A cabinet's magnetic catch has a ferrite block, 29.5 mm long, 9 mm high and 4.5 mm thick, magnetised through its thickness. A plate on each face must lead the magnetism forward to the steel door. This is that plate, the same for both faces.

Datum: the centre of the 3.5 mm hole through the block, which is there to locate the plates.
- The shut door's steel is 6.1 mm in front.
- The plastic housing has ledges facing rearward, 3.3 mm in front, with a 30.5 mm opening between them. Behind the ledges its pocket is 33.5 mm long.
- Hooks close the pocket 5.5 mm behind the datum. The plate must be able to give 0.6 mm toward them.
- The pocket is 7.8 mm wide for block and both plates.

Each plate is pulled forward with about 9 N when the door opens, and the ledges must hold it. Damp air. 40,000 a year.

Soft low-carbon steel carries the flux well and is cheap to stamp, so the plate is DC01, zinc plated against the damp. At 1.5 mm thick, two plates and the block make 7.5 mm in the 7.8 mm pocket.

The outline is a step. The front part is 30 mm long, passes between the ledges and ends in a flat edge at 6.1 mm, where the door lies. Behind it the plate widens to 33.1 mm. These ears stop against the ledges and take the 9 N. The rear edge is 4.9 mm behind the datum, 0.6 mm short of the hooks, which gives the movement asked for.

A peg 3 mm in diameter and 0.7 mm high, half-sheared from the plate itself, enters the block's hole. No separate pin is needed, and the two pegs do not meet inside the 4.5 mm block. Corners are rounded to 0.4 mm, and the blank is tumbled before plating.

The model, in CadQuery:

```python
"""Pole plate.

GAP, CATCH_H, SEAT and the heights worked from them count from the face of the cabinet's flange, in which
the housing sits. It lies 0.5 mm in front of the centre of the block's hole (PEG_Z). The plate is drawn about that centre.
"""

import cadquery as cq

GAP = 4.8  # from the flange to the frame of the shut door
FRAME_T = 0.8
REACH = GAP + FRAME_T  # from the flange to the steel back of the shut door
CATCH_H = 4
LEDGE_T = 1.2
SEAT = 6  # depth of the hooks behind the pole plates
POLE_T, POLE_L, POLE_R = 1.5, 30, 0.4
EAR_L, EAR_Z = 33.1, CATCH_H - LEDGE_T  # the ears lie on the ledges
POLE_FLOAT = 0.6  # the poles give this far to the rear
POLE_TIP = REACH  # so that the shut door lies on both poles
PEG_D, PEG_H, PEG_Z = 3, 0.7, -0.5


def pole_outline():
    """About the peg, with y toward the door."""
    half = [(EAR_L / 2, POLE_FLOAT - SEAT), (EAR_L / 2, EAR_Z), (POLE_L / 2, EAR_Z), (POLE_L / 2, POLE_TIP)]
    return [(x, z - PEG_Z) for x, z in half + [(-x, z) for x, z in half[::-1]]]


plate = (
    cq.Workplane("XY")
    .polyline(pole_outline())
    .close()
    .extrude(POLE_T)
    .edges("|Z")
    .fillet(POLE_R)
)

# half-sheared peg
plate = (
    plate.faces(">Z")
    .workplane(origin=(0, 0, 0))
    .circle(PEG_D / 2)
    .extrude(PEG_H)
    .faces("<Z")
    .workplane(origin=(0, 0, 0))
    .hole(PEG_D, PEG_H)
)

result = plate
```
